Two stainless hose ports leave the back of a laboratory chiller. Something must hold them to the rear panel, stop them turning under a customer's spanner, and keep their cold out of the steel, which would sweat. Millimetres from the midpoint between the ports, on the panel's outer face.
- Port axes: x ±40. Each port has a hexagon 22 across flats from z 0 to 8, then an M16x1 thread outward. Ports are inserted from the panel's side.
- An 8 mm thick lock nut goes on each thread. The hose's union nut comes in as far as z 20.
- Panel: 32 mm holes round the ports, to be covered; M4 threads at x -65, 0 and 65.
- The case's roof overhangs 25.5 above the axes, and a fan guard ends 22.5 below.
- Liquid in the ports: -10 to 40 °C.
- Make 2,000 a year; only small moulds can be paid for.

Holding, keying and insulating call for a stiff plastic between port and panel, so the block is moulded in PP with 30% glass. One piece carries both ports and fixes their 80 mm spacing.

Each port sits in a hexagonal cup, 22.5 mm across flats at its mouth and 8 mm deep. The flats take the spanner's torque, so the lock nut only has to clamp. The port's hexagon is 25.4 mm over its corners and stands over a 32 mm hole, so the port never touches the panel.

The cup's end is 3 mm thick. With the 8 mm lock nut that reaches 19 mm and leaves 1 mm to the union nut, which can then tighten fully.

The 3 mm base plate is 40 mm wide and overlaps the panel's holes by 4 mm all round, while clearing roof and fan guard. Two ears and the middle take the three M4 screws. The cups open toward the panel and have half a degree of draft, so the mould needs no slides.

The part in CadQuery (millimetres):

```python
"""Port block. Keeps the ports from turning, and their cold from the rear panel."""

import math

import cadquery as cq

CLEAR = {3: 3.4, 4: 4.5, 5: 5.5, 6: 6.6}
DRAFT = 1
ROOT = 0.6
RISER_X = 40
PORT_THREAD = 16
PORT_HEX = 22
PORT_HEX_L = 8
BLOCK_T, BLOCK_W, BLOCK_EAR, BLOCK_SCREWS = 3, 40, 16, [(x, 0) for x in (-65, 0, 65)]


def cup(wall):
    """A drafted hexagon with round corners, larger all round than the port's by the wall and 0.25 of play."""
    flat = PORT_HEX / 2 + 0.25 + wall
    profile = (
        cq.Sketch()
        .regularPolygon(flat / math.cos(math.pi / 6), 6, angle=90)
        .vertices()
        .fillet(ROOT + wall)
    )
    return cq.Workplane("XY").placeSketch(profile).extrude(PORT_HEX_L + wall, taper=DRAFT / 2)


def root(x):
    """The inside corner of the moulding around the cup at x."""
    reach = BLOCK_W / 2 - 3
    return cq.selectors.BoxSelector(
        (x - reach, -reach, BLOCK_T - 0.1), (x + reach, reach, BLOCK_T + 0.1), boundingbox=True
    )


block = (
    cq.Workplane("XY")
    .slot2D(2 * RISER_X + BLOCK_W, BLOCK_W)
    .extrude(BLOCK_T)
    .union(
        cq.Workplane("XY")
        .slot2D(2 * BLOCK_SCREWS[-1][0] + BLOCK_EAR, BLOCK_EAR)
        .extrude(BLOCK_T)
    )
)
for x in (-RISER_X, RISER_X):
    block = block.union(cup(BLOCK_T).translate((x, 0, 0))).cut(cup(0).translate((x, 0, 0)))
block = block.edges(root(-RISER_X) + root(RISER_X)).fillet(ROOT)

result = (
    block.copyWorkplane(cq.Workplane("XY", origin=(0, 0, PORT_HEX_L + BLOCK_T)))
    .pushPoints([(-RISER_X, 0), (RISER_X, 0)])
    .hole(PORT_THREAD + 0.3)
    .pushPoints(BLOCK_SCREWS)
    .hole(CLEAR[4])
)
```
